Six status lamps on a drive's control board must be visible from above and from behind, through the cover. Please design what brings their light out.

Datum: drive axis in the motor's rear face; x forward, y across, z up. The lamps sit on the board's top at z = 45.1, x = −110.2, y = ±4.8, ±9.6 and ±14.4. Above each, the cover has a window 3.2 mm wide, opening to 3.5 at the outside. The windows cross the cover's upper rear edge at 45°, between the lines x + z = −46 and x + z = −32.5. The cover's top is at z = 76.5, crowned to a 120 mm radius; its rear face is near x = −117 in the middle and bowed in plan to a 75 mm radius, and its wall is 2.6 mm.

The windows must end up closed to splashes. The cover lifts off for service, and the lamps stay on the board. 3,000 drives a year.

Light has to travel some 30 mm from board to cover, and six openings have to be closed. One clear polycarbonate moulding does both: six pipes, 3.2 mm wide and 2.5 mm thick, joined by a bar so that they go in as one piece.

Each pipe starts at z = 47, 1.9 mm above the board, so the cover lifts away freely. Its head widens to the window's 45° band, with 0.1 mm less at each end, and follows the cover's crown 0.25 mm proud. It therefore shows from above. From behind, as drawn, it hardly shows: light that leans at most 39° from the upright meets the head's upright rear face at 51° or more from square, and a smooth face throws all light beyond 39° back inside. The heads' rear faces must be made matt in the mould, so that they scatter light out; how bright they then are from behind is to be tested. The heads are bonded in, which closes the windows.

The bar runs from z = 64 to 65.9, below the cover's top wall. It is only 1.9 mm high, so that a lit lamp doesn't light its neighbours' windows through it. Light in polycarbonate leans up to 39° from the pipe's length, so over the bar's height it strays 1.5 mm sideways at most, and the gaps between the pipes are 1.6 mm. In a bar 8.4 mm high, it would stray up to 6.8 mm. Below their heads, all pipes share a flat front face at x = −109.8. The mould parts there, the sides taper away from it by 0.7°, and the gate is at the bar's end.

The lamps' centres lie only 0.4 mm inside that front face, so some light misses the pipes. Brightness is to be tested.

The part in CadQuery (millimetres):

```python
"""Light guide. Six light pipes on a bar; their heads fill the cover's windows."""

import math
import cadquery as cq

FLANGE = 67
HALF = FLANGE / 2
DRAFT = 0.5
BOX_L = 117.2
TAIL_CORNER = -113.5
LEDGE = 24.2
COVER_WALL = 2.6
CROWN_R = 120
DECK_H = 76.5
LAMPS, LAMP_W, LAMP_BAND, LAMP_PROUD = [j * k * 4.8 for j in (-1, 1) for k in (1, 2, 3)], 3.2, (-46, -32.5), 0.25
GUIDE_X, GUIDE_T, GUIDE_FOOT, GUIDE_BAR = -109.8, 2.5, 47, (64, 65.9)  # a higher bar would pass light from pipe to pipe


def tan(degrees):
    return math.tan(math.radians(degrees))


def drafted(x):
    """What the housing's sides have lost to their draft at x."""
    return -x * tan(DRAFT)


def across(x):
    return cq.Workplane("YZ", origin=(x, 0, 0))


TAIL_HALF = LEDGE - drafted(TAIL_CORNER)
TAIL_R = (TAIL_HALF**2 + (BOX_L + TAIL_CORNER) ** 2) / (2 * (BOX_L + TAIL_CORNER))


def crown(y):
    """A point of the heads' crowned top at y."""
    return y, DECK_H + LAMP_PROUD - CROWN_R + math.sqrt(CROWN_R**2 - y**2)


low, high = LAMP_BAND[0] + 0.1, LAMP_BAND[1] - 0.1
top, back, knee = DECK_H + 1, GUIDE_X - GUIDE_T, DECK_H - COVER_WALL

pipes = across(GUIDE_X)
for y in LAMPS:
    left, right = y - LAMP_W / 2, y + LAMP_W / 2
    pipes = (
        pipes.moveTo(left, GUIDE_FOOT)
        .lineTo(right, GUIDE_FOOT)
        .lineTo(*crown(right))
        .threePointArc(crown(y), crown(left))
        .close()
    )
pipes = pipes.extrude(8, both=True, taper=0.7)

side = (
    cq.Workplane("XZ")
    .polyline([
        (GUIDE_X, GUIDE_FOOT),
        (GUIDE_X, knee - (high - knee - GUIDE_X)),
        (high - knee, knee),
        (high - top, top),
        (low - top, top),
        (back, low - back),
        (back, GUIDE_FOOT),
    ])
    .close()
    .extrude(HALF, both=True)
)

# the housing's round tail, 0.1 inside its outline
tail = (
    cq.Workplane("XY", origin=(-BOX_L + TAIL_R, 0, GUIDE_FOOT))
    .circle(TAIL_R - 0.1)
    .extrude(top - GUIDE_FOOT)
)

bar = (
    across(GUIDE_X)
    .center(0, sum(GUIDE_BAR) / 2)
    .rect(2 * max(LAMPS), GUIDE_BAR[1] - GUIDE_BAR[0])
    .extrude(-GUIDE_T, taper=1)
)

result = pipes.intersect(side).intersect(tail).union(bar)
```
